Each optical module ships with its fibre port closed, and the technician pulls the closure out by hand just before the cable goes in. It must stay put in transit, keep dirt off the fibre ends and never touch them.

From the nose face inward: the mouth is 12.8x7.9; side hooks leave 8.5 between them at 2; two flat guides, 6.6 wide above and below the axis, stand 5.2 to 5.1 apart from 5.5 to 11, behind a funnel. The fibre ends lie in a face at 10.5, from which two steel pins of 0.55, 5.3 apart, stand out by 2.2.

Outside, the straps of a handle pass on both sides, 14.7 apart, and meet 24.8 in front of the nose. Fingers must get in between. We need 100,000 a year.

Friction is the simplest hold that comes free by hand, so I mould the plug in soft TPE and make its stem slightly too thick: 5.45 between guides 5.1 to 5.2 apart, a squeeze of 0.25 to 0.35. At 8.3 wide it passes the hooks without spreading them. The tip's edges are chamfered by 0.3 to find the guides.

The stem is 10 long and ends 0.5 short of the fibre face. A hollow, 6.0x2.6 at its bottom and widening outward, clears the pins, which span 5.85.

A flange of 13.8x9 covers the mouth and sets the depth, and still passes between the straps. In front of it a neck waisted to 7.3x4.4 leads to a knob of 10.4x6.4, so that fingertips pull against a shoulder. The whole grip stands out 12.9. It is cored from its end too, which keeps the walls more even and saves rubber.

CAD program (CadQuery, mm):

```python
"""Dust plug."""

import math
import cadquery as cq

DRAFT = 1
GUIDE_GAP = 5.1
PIN_PITCH = 5.3
PLUG_FLANGE, PLUG_NECK, PLUG_KNOB = (2.4, 13.8, 9), (7.7, 7.3, 4.4), (2.8, 10.4, 6.4)
PLUG_FLARE = (0.85, 1.3)  # of the neck, at knob and flange
PLUG_STEM = (10, 8.3, GUIDE_GAP + 0.35)  # squeezed between the port's guides
SLOPE = math.tan(math.radians(DRAFT))


def oblong(x0, x1, width, r=0.4, inset=0):
    """A rounded rectangle from x0 to x1, drawn in by inset all round."""
    return (
        cq.Sketch()
        .push([((x0 + x1) / 2, 0)])
        .rect(x1 - x0 - 2 * inset, width - 2 * inset)
        .reset()
        .vertices()
        .fillet(r - inset)
    )


def drafted(plan, height, bevel=0):
    """Lofts a plan both ways from the parting at z = 0; bevel chamfers the outer rims."""
    top = height / 2
    shoulder = top - bevel * math.cos(math.radians(DRAFT))
    levels = [(0, 0), (shoulder, shoulder * SLOPE)]
    if bevel:
        levels.append((top, top * SLOPE + bevel))
    sections = [plan(inset).moved(cq.Location(cq.Vector(0, 0, z))) for z, inset in levels]
    half = cq.Workplane("XY").placeSketch(*sections).loft(ruled=True)
    return half.union(half.mirror("XY"))


def core(x, length, width, height):
    """A hollow along X that widens from x towards its open end."""
    start = oblong(-width / 2, width / 2, height, r=0.6)
    end = oblong(-width / 2, width / 2, height, r=0.6, inset=-abs(length) * SLOPE)
    return (
        cq.Workplane("YZ", origin=(x, 0, 0))
        .placeSketch(start, end.moved(cq.Location(cq.Vector(0, 0, length))))
        .loft(ruled=True)
    )


def plug_cores():
    """The hollow that clears the guide pins, and the hollow in the grip."""
    stem = core(0.5, PLUG_STEM[0] + 5, PIN_PITCH + 0.7, 2.6)
    grip = core(-PLUG_FLANGE[0] + 0.5, -17, 4.4, 1.8)
    return stem, grip


def waist(width, inset=0):
    """The plug's neck in one view: it flares into knob and flange."""
    x1 = -PLUG_FLANGE[0]
    x0, half = x1 - PLUG_NECK[0], width / 2
    a0, a1 = (math.atan(flare / 1.3) for flare in PLUG_FLARE)
    side = [
        (x0 - 0.3, half + PLUG_FLARE[0] - inset / math.cos(a0)),
        (x0 + 1 - inset * math.tan(a0 / 2), half - inset),
        (x1 - 1 + inset * math.tan(a1 / 2), half - inset),
        (x1 + 0.3, half + PLUG_FLARE[1] - inset / math.cos(a1)),
    ]
    outline = [(x, -y) for x, y in side] + side[::-1]
    return (
        cq.Sketch()
        .polygon(outline + outline[:1])
        .vertices("not (<X or >X)")
        .fillet(3 + inset)
    )


def make_dust_plug():
    knob = -PLUG_FLANGE[0] - PLUG_NECK[0]
    side_view = (
        cq.Workplane("XZ")
        .placeSketch(waist(PLUG_NECK[2]))
        .extrude(PLUG_FLANGE[1], both=True)
    )
    neck = drafted(lambda d: waist(PLUG_NECK[1], d), PLUG_FLANGE[2]).intersect(side_view)
    flange = drafted(
        lambda d: oblong(-PLUG_FLANGE[0], 0, PLUG_FLANGE[1], r=0.3, inset=d), PLUG_FLANGE[2]
    )
    grip = drafted(
        lambda d: oblong(knob - PLUG_KNOB[0], knob, PLUG_KNOB[1], inset=d), PLUG_KNOB[2]
    )
    stem = drafted(
        lambda d: oblong(-1, PLUG_STEM[0], PLUG_STEM[1], inset=d), PLUG_STEM[2], bevel=0.3
    )
    plug = neck.union(flange).union(grip).union(stem)
    for hollow in plug_cores():
        plug = plug.cut(hollow)
    return plug


result = make_dust_plug()
```
